Background: a hoist's runway hangs from steelwork on single M12 bolts, and every stop at the rail's end pushes it sideways.

Requirements:
1. Fill the 47 mm between a channel's 50 mm wide web above and a 70 mm square plate below, with the M12 bolt through the middle.
2. Let the bolt be fully tightened.
3. Keep a side force of 630 N per hanger from bending the bolt.
4. Hold all runways at one height without shims.
5. Supply 1200 a year, protected for indoor use.

With both ends held, 630 N over 47 mm gives 630 x 47/2 = 15 N m. Taken by the bolt alone, on a 10.1 mm core, that would be about 146 MPa of bending, reversing at each stop. A wide spacer clamped by the bolt takes it as a shift of pressure on its end faces instead.

The diameter is 50 mm, the full width of the channel's web. The joint then stays closed as long as the preload exceeds the hanging load by about 15,000 / 6.7 = 2.2 kN, which a tightened M12 bolt passes many times over.

S235 bright bar needs no turning outside. It is faced at both ends, which sets the 47 mm length and so the runway's height, and drilled 13 mm. Lead-ins of 0.5 mm remove the burrs that would hold the faces apart. It is zinc-plated.

CAD program (build123d, mm):

```python
"""Hanger spacer."""

import math
from build123d import *

Z = Vector(0, 0, 1)
EDGE = 0.5  # lead-in on turned pieces, whose profiles read: first z, then (diameter, up to z) for each step
HEADER_Z = 3150
BEAM = 100
BEAM_Z = HEADER_Z - BEAM
RUNWAY_Z = 2850
RAIL_H = 120
CHANNEL_H = 25
HANGER_PLATE_T = 8
HANGER_DROP = BEAM_Z - RUNWAY_Z - RAIL_H
HANGER_SPACER = (0, (50, HANGER_DROP - CHANNEL_H - HANGER_PLATE_T))  # the bolt is tightened through it, so side loads don't bend its thread
HANGER_SPACER_BORE = (0, (13, HANGER_SPACER[1][1]))
LOW = (Align.CENTER, Align.CENTER, Align.MIN)


def boss(d, height, at=(0, 0, 0), way=Z, mode=Mode.ADD):
    with Locations(Plane(at, z_dir=way)):
        Cylinder(d / 2, height, align=LOW, mode=mode)


def pocket(d, depth, at=(0, 0, 0), way=Z):
    boss(d, depth, at, way, Mode.SUBTRACT)


def pilot(hole):
    """Diameter and depth of the drill that starts a hole."""
    if hole.kind == "tap":
        return round(hole.d - hole.pitch, 1), hole.depth + 3 * hole.pitch
    return (round(hole.d - 0.2, 1), hole.depth + 1) if hole.kind == "ream" else (hole.d, hole.depth)


def drill(holes):
    for hole in holes:
        pocket(hole.d, hole.depth, hole.at, hole.along)
        if hole.blind:
            d, depth = pilot(hole) if hole.kind == "tap" else (hole.d, hole.depth)
            pocket(d, depth, hole.at, hole.along)
            with Locations(Plane(hole.at + hole.along * depth, z_dir=hole.along)):
                Cone(d / 2, 0, 0.3 * d, align=LOW, mode=Mode.SUBTRACT)
        if hole.sink:
            with Locations(Plane(hole.at, z_dir=hole.along)):
                Cone(hole.sink / 2, 0, hole.sink / 2, align=LOW, mode=Mode.SUBTRACT)


def stepped(profile, inside=False):
    """The (radius, z) corners of a turned profile; every outer corner has its lead-in, but a groove's edges stay sharp."""
    way = -1 if inside else 1
    radii, ends = [way * d / 2 for d, _ in profile[1:]], [profile[0], *(z for _, z in profile[1:])]
    filled = [-math.inf, *(min(max(radii[:k + 1]), max(radii[k:])) for k in range(len(radii))), -math.inf]
    points = []
    for k, r in enumerate(radii):
        low, high = ends[k], ends[k + 1]
        points += [(r - EDGE, low), (r, low + EDGE)] if r - filled[k] > EDGE else [(r, low)]
        points += [(r, high - EDGE), (r - EDGE, high)] if r - filled[k + 2] > EDGE else [(r, high)]
    return [(way * r, z) for r, z in points]


def half_section(outside, inside=None):
    with BuildSketch(Plane.XZ) as section:
        for profile, mode in ((outside, Mode.ADD), (inside, Mode.SUBTRACT)):
            if profile:
                points = stepped(profile, mode == Mode.SUBTRACT)
                Polygon((0, points[0][1]), *points, (0, points[-1][1]), align=None, mode=mode)
    return section.sketch


outside = HANGER_SPACER
inside = HANGER_SPACER_BORE
holes = ()

with BuildPart() as piece:
    revolve(half_section(outside, inside), Axis.Z)
    drill(holes)

result = piece.part
```
